A drone's flight controller senses motion, so it must not feel the buzz of six rotors turning at roughly 50 to 70 turns a second. Design what lies between its flat base, 64 × 42 mm, and the flat aluminium plate that carries it; this part alone holds the controller, which weighs 66 g, through landings of 3 g. It sits dry under a cover, nothing may show beyond the controller's edges, and the yearly need is 3,000.

Soft material can both hold the controller and soften fast plate vibration, so the controller stands on four small pads of foam, bonded on both faces. They are all alike, and the program builds one. No screw bridges them, since a screw would carry the vibration past the foam. A single 3 mm pad over most of the base, 60 × 38 mm, wouldn't keep out the rotors' 50 to 70 Hz. In soft foam with a modulus of about 0.1 MPa its stiffness is 0.1 × 2,270 / 3 = 76 N/mm, and 66 g on that resonates at √(76,000 / 0.066) / 2π = 171 Hz. Foam softens only what lies above 1.4 times its resonance, so the whole buzz would pass, up to a fifth stronger.

So each of the four pads is only 5 × 5 mm, and 6 mm thick. One lies at each corner of the controller, 2 mm in from both edges; the cover has room for the height. Together they give 0.1 × 100 / 6 = 1.7 N/mm and a resonance of 25 Hz, which passes about a third of the buzz at 50 Hz and less at 70 Hz. That is still to be tested, with the leads plugged in. So is a landing of 3 g, since pads taller than they are wide can lean.

Thanks to those 2 mm, a pad laid slightly askew still doesn't show. The load on the bonds is small: 0.066 kg × 3 × 9.81 = 1.9 N over 100 mm², or 19 kPa, which foam tape holds. It squashes the foam by about a fifth.

A steel-rule die cuts a controller's four pads in one stroke. The 0.5 mm corner radii leave no sharp corner to peel first.

The part in build123d (millimetres):

```python
"""Controller pad, one of the four that carry the controller."""

import math
from functools import cache
from build123d import *

UP = (0, 0, 1)
PAD_T = 6


def outline(points, corner=None):
    """A closed sketch. A point's third entry breaks its corner: "R2" rounds it, "C0.5" chamfers it."""
    if sum(a[0] * b[1] - a[1] * b[0] for a, b in zip(points, points[1:] + points[:1])) < 0:
        points = points[::-1]
    runs = []
    for before, here, after in zip(points[-1:] + points, points, points[1:] + points[:1]):
        p, how = Vector(*here[:2]), here[2] if len(here) > 2 else corner
        u, v = (Vector(*before[:2]) - p).normalized(), (Vector(*after[:2]) - p).normalized()
        size, half = float(how[1:]) if how else 0, math.radians(u.get_angle(v)) / 2
        if not size:
            runs.append([p])
        elif how[0] == "C":
            runs.append([p + u * size, p + v * size])
        else:
            runs.append([p + u * (size / math.tan(half)), p + (u + v).normalized() * (size / math.sin(half) - size), p + v * (size / math.tan(half))])
    edges = []
    for run, following in zip(runs, runs[1:] + runs[:1]):
        if len(run) > 1:
            edges.append(Edge.make_line(*run) if len(run) == 2 else Edge.make_three_point_arc(*run))
        if (following[0] - run[-1]).length > 1e-6:
            edges.append(Edge.make_line(run[-1], following[0]))
    return Face(Wire(edges))


def rect(x0, x1, y0, y1, r=0):
    return outline([(x0, y0), (x1, y0), (x1, y1), (x0, y1)], f"R{r}")


def centred(length, width, r=0, x=0, y=0):
    return rect(x - length / 2, x + length / 2, y - width / 2, y + width / 2, r)


def spun(profile, on=Plane.XY):
    """A profile of (radius, height) revolved about the plane's normal."""
    return on.location * Solid.revolve(Plane.XZ.location * outline(profile), 360, Axis.Z)


def drill(holes):
    """Drilled, reamed, countersunk and tapped holes, each with its 118 degree point."""
    cutters = []
    for h in holes:
        r, thread, length = h["d"] / 2, h.get("tap", 0) / 2, h.get("tap_depth", 0)
        sink = h.get("sink", 0) / 2
        mouth = [(thread, -0.5), (thread, length), (r, length)] if thread else [(sink + 0.5, -0.5), (r, sink - r)] if sink else [(r, -0.5)]
        cutters.append(spun([(0, -0.5), *mouth, (r, h["depth"]), (0, h["depth"] + 0.6 * r)], Plane(h["at"], z_dir=h["along"])))
    add(cutters, mode=Mode.SUBTRACT)


def plate(sketch, thickness, cutouts=(), holes=()):
    with BuildPart() as part:
        extrude(sketch, thickness, dir=UP)
        if cutouts:
            extrude(list(cutouts), thickness, dir=UP, mode=Mode.SUBTRACT)
        if holes:
            drill(holes)
    return part.part


CONTROLLER_PAD = (5, 5, 0.5)     # length, width and corner: small, so that the foam is soft enough for 50 Hz


@cache
def make_controller_pad():
    return plate(centred(*CONTROLLER_PAD), PAD_T)


result = make_controller_pad()
```
